- Links a ball nut to the saddle of a linear slide. Heights count from the screw's axis.
- Nut: 28 mm body, 47 long behind its flange. The flange takes six M5 on a 38 mm circle, at top, bottom and the four diagonals. Before tightening, the nut must be able to shift 0.25 mm any way.
- Saddle: a cross groove in its underside, 31.1 mm long in the direction of travel and 3.5 deep, with its flat floor at 37.5. Four M4 come down at ±11 across and ±10 along, round a central 4 mm dowel.
- Room: the body's floor is at -26.5, between two ribs that stand at ±23.5 across and reach up to -21. Guide blocks stand at ±27.5 across, from 27.5 upwards.
- Load: 510 N along the screw, either way, and up to 1.5 kN for a moment when the saddle runs into an end bumper.
- Quantity: 200 a year.

The thrust acts 37.5 mm below the saddle, so the housing sees 510 x 0.0375 = 19 N m, and up to 1500 x 0.0375 = 56 N m at a bumper. A long foot resists that: at 31 mm the housing fills the saddle's groove with 0.1 mm of play, and four M4 pull it up. Tightened to 2.5 kN each, they hold 4 x 2500 x 0.0155 = 155 N m before the foot tips.

The bore is 28.5 mm, not a fit. The nut is held by its flange alone and can find the screw's line first. The M5 holes still have 2.2 mm of metal towards the bore.

The block is 40 mm wide and reaches down to -24.5, 2 mm above the floor. It narrows to 32 mm at the top, leaving at least 9.6 mm to each guide block, and its lower corners are bevelled, which keeps them 6 mm from the ribs.

It is milled from 6061-T6, with the flange face and top seat cut in one set-up, because their squareness decides how freely the nut runs. The dowel is pressed in here and lets the housing turn slightly before the M4 are tightened.

CAD program (CadQuery, mm):

```python
"""Nut housing. The screw's axis is Z, with 0 at mid-length, and Y points up; the nut's flange sits on the +Z face."""

import math
import cadquery as cq

LEAD_IN = 0.5
PITCH = {2: 0.4, 3: 0.5, 4: 0.7, 5: 0.8, 6: 1}
DOWEL_TIGHT = 3.98
ALIGN_PLAY = 0.5  # the ball nut finds the line of the screw before it is tightened
DRILL_POINT = 0.3  # a 118 degree point's length, in diameters


def tapped(m, depth):
    return drill_shape(m, depth, m - PITCH[m], depth + 1.5 * PITCH[m] + 0.2)


def reamed(d, depth):
    pilot_d = round(d) - (0.1 if d < 5 else 0.2)
    return drill_shape(d, depth, pilot_d, depth + 0.6, mouth=d + 0.6)


def both_sides(x, *ys):
    return [(side * x, y) for y in ys for side in (1, -1)]


def bolt_circle(d, angles):
    return [(d / 2 * math.cos(math.radians(a)), d / 2 * math.sin(math.radians(a))) for a in angles]


def symmetric(half):
    """A closed outline from its right half. Corners are (x, y), anticlockwise."""
    return half + [(-x, y) for x, y in reversed(half)]


DIAGONALS = (45, 135, 225, 315)
RAIL_SEAT_H = 24.5
GUIDE_TOP = 13
NUT_D = 28
NUT_FLATS = 40
NUT_BORE = NUT_D + ALIGN_PLAY
NUT_SPOTS = bolt_circle(38, (90, 270, *DIAGONALS))
SADDLE_H = RAIL_SEAT_H + GUIDE_TOP
HOUSING_X = NUT_FLATS / 2
HOUSING_L = 31
HOUSING_LOW_H = -24.5
HOUSING_CORNER = 9
HOUSING_OUTLINE = symmetric([
    (HOUSING_X - HOUSING_CORNER, HOUSING_LOW_H),
    (HOUSING_X, HOUSING_LOW_H + HOUSING_CORNER),
    (HOUSING_X, 16),
    (16, SADDLE_H),
])
HOUSING_SPOTS = both_sides(11, -10, 10)
TABLE_DOWEL_DEPTH = 6.5


def drill_shape(d, depth, pilot_d, pilot_depth, mouth=0):
    """A blind hole as the drill and the tap or reamer leave it, down from the origin."""
    points = [(0, 0)]
    if mouth:
        points += [(mouth / 2, 0), (d / 2, -(mouth - d) / 2)]
    else:
        points += [(d / 2, 0)]
    points += [
        (d / 2, -depth),
        (pilot_d / 2, -depth),
        (pilot_d / 2, -pilot_depth),
        (0, -pilot_depth - DRILL_POINT * pilot_d),
    ]
    return cq.Workplane("XZ").polyline(points).close().revolve(360, (0, 0, 0), (0, 1, 0)).val()


def cut_holes(body, face, origin, spots, tool):
    """Cuts a group of equal holes into a face of the body."""
    return (
        body.faces(face)
        .workplane(origin=origin)
        .pushPoints(spots)
        .cutEach(lambda loc: tool.moved(loc), useLocalCoords=True)
    )


housing = cq.Workplane("XY").polyline(HOUSING_OUTLINE).close().extrude(HOUSING_L / 2, both=True)

# clear of the nut's body: the nut is held by its flange
housing = housing.cut(cq.Workplane("XY").circle(NUT_BORE / 2).extrude(HOUSING_L, both=True))
housing = housing.faces(">Z").edges("%CIRCLE").chamfer(LEAD_IN)

housing = cut_holes(housing, ">Z", (0, 0, HOUSING_L / 2), NUT_SPOTS, tapped(5, 11.5))
housing = cut_holes(housing, ">Y", (0, SADDLE_H, 0), HOUSING_SPOTS, tapped(4, 9.5))
housing = cut_holes(housing, ">Y", (0, SADDLE_H, 0), [(0, 0)], reamed(DOWEL_TIGHT, TABLE_DOWEL_DEPTH))

result = housing
```
